Six posts join the two decks of a 3-inch racing quadcopter, so we need 1,800 a year. The decks lie 16 mm apart, face to face.

An M2 screw enters each post from both ends. It reaches 3.0 mm in from below and up to 4.5 mm from above. The decks must come off and go on again many times after crashes.

When the craft stops at 50 g, the battery on the upper deck pushes sideways. Reckon with 9 N at the top of one post. Two of the posts also carry an antenna bracket, which slides over them with 3.7 mm eyes. Outdoor use, dry weather, every gram counts.

Repeated screwing calls for metal threads, and low weight for aluminium. The post is turned from 6061-T6, 16.0 mm long, and left bare.

The diameter is 3.5 mm. That passes the bracket's 3.7 mm eyes with 0.2 mm of play and leaves 0.75 mm of wall outside the M2 thread. With both ends held by the decks, 9 N at the top bends each end with 9 x 8 = 72 N·mm. At the threaded section, of modulus 3.76 mm³, that is 19 MPa, far below the alloy's yield.

A 1.6 mm core hole runs right through, so one drilling serves both threads. Each end is tapped 5.6 mm deep, which gives the 4.5 mm screw 1.1 mm to spare. The ends have only a 0.15 mm chamfer, to keep as much flat face as possible on the decks.

CAD program (build123d, mm):

```python
"""Standoff."""

from build123d import *

M2 = 2.0
M2_CORE = 1.6
POST_D = 3.5
POST_CHAMFER = 0.15
STANDOFF_L = 16.0
POST_THREAD = 5.6
UP = (Align.CENTER, Align.CENTER, Align.MIN)
length = STANDOFF_L

with BuildPart() as post:
    Cylinder(POST_D / 2, length, align=UP)
    chamfer(post.edges().filter_by(GeomType.CIRCLE), POST_CHAMFER)
    Hole(M2_CORE / 2)
    with Locations(Plane.XY.offset(length), Plane.YX):
        Hole(M2 / 2, POST_THREAD)

result = post.part
```
